Two successive stages of a toy's foot drive should use one and the same gear, each reducing 2.6 to 1. It runs free on a fixed steel pin.

- Pins: 2 mm, parallel, 9 mm from the pins or axles before and after.
- Driven by: a 10-tooth pinion, module 0.5, profile shift +0.3.
- Drives: a 26-tooth wheel, shift −0.3. In the first place this is 1.5 mm wide and starts 3.2 mm from the gear's outer flat face; in the second it is 2.7 mm wide and starts 2.0 mm from it.
- Room along the pin: 5.0 mm.
- Worst tooth force: 6.8 N at the wheel that it drives in the second place, in both directions.
- Greased once, closed case, some lint.
- 400,000 a year.

The centre distance and the ratio fix the teeth: 26 and 10 at module 0.5 give 9 mm. What is left to choose is how wide each set is, so that one piece fits both places.

The large wheel is 1.5 wide. The pinion then runs on for 3.2, to 4.7 in all. That reaches across the narrow wheel in the first place and the wide one in the second, and leaves 0.3 of end play.

The pinion's teeth are shifted outward by 0.3 and the wheel's inward by as much, which strengthens the ten small teeth and keeps the centres. With 6.8 N on 2.7 mm of width and a form factor of 0.3, the root sees about 17 MPa. Acetal is comfortable there, slides well on steel, and moulds both sets of teeth in one shot.

The bore is 2.1, for 0.1 of play, with almost 1 mm of wall under the pinion's teeth.

CAD program (CadQuery, mm):

```python
"""Compound gear."""

import math
import cadquery as cq

PIN_PLAY = 0.1
MODULE, SHIFT, BACKLASH = 0.5, 0.3, 0.05  # backlash on each gear
SMALL_TEETH = 10
LARGE_TEETH = 26
SHAFT_D = 2
GEAR_W = 1.5
SMALL_W = 3.2


def polar(radius, degrees):
    return radius * math.cos(math.radians(degrees)), radius * math.sin(math.radians(degrees))


def toothed(teeth, shift, start, end):
    """Involute teeth of 20 degrees; one points along +x."""
    pitch, angle = MODULE * teeth / 2, math.radians(20)
    base, tip, root = pitch * math.cos(angle), pitch + MODULE * (1 + shift), pitch - MODULE * (1.25 - shift)
    middle = (max(base, root) + pitch + MODULE * shift) / 2

    def involute(a):
        return math.tan(a) - a

    def width(r):
        half = (math.pi / 2 + 2 * shift * math.tan(angle) - BACKLASH / MODULE) / teeth
        return math.degrees(half + involute(angle) - involute(math.acos(min(base / r, 1))))

    profile = cq.Workplane("XY", origin=(0, 0, start)).moveTo(*polar(root, -width(root)))
    for k in range(teeth):
        centre = 360 * k / teeth
        if k > 0:
            profile = profile.lineTo(*polar(root, centre - width(root)))
        profile = (
            profile
            .threePointArc(polar(middle, centre - width(middle)), polar(tip, centre - width(tip)))
            .lineTo(*polar(tip, centre + width(tip)))
            .threePointArc(polar(middle, centre + width(middle)), polar(root, centre + width(root)))
        )
    return profile.close().extrude(end - start)


def make_compound_gear():
    return (
        toothed(LARGE_TEETH, -SHIFT, 0, GEAR_W)
        .union(toothed(SMALL_TEETH, SHIFT, GEAR_W, GEAR_W + SMALL_W))
        .faces("<Z").workplane(origin=(0, 0, 0))
        .hole(SHAFT_D + PIN_PLAY)
    )


result = make_compound_gear()
```
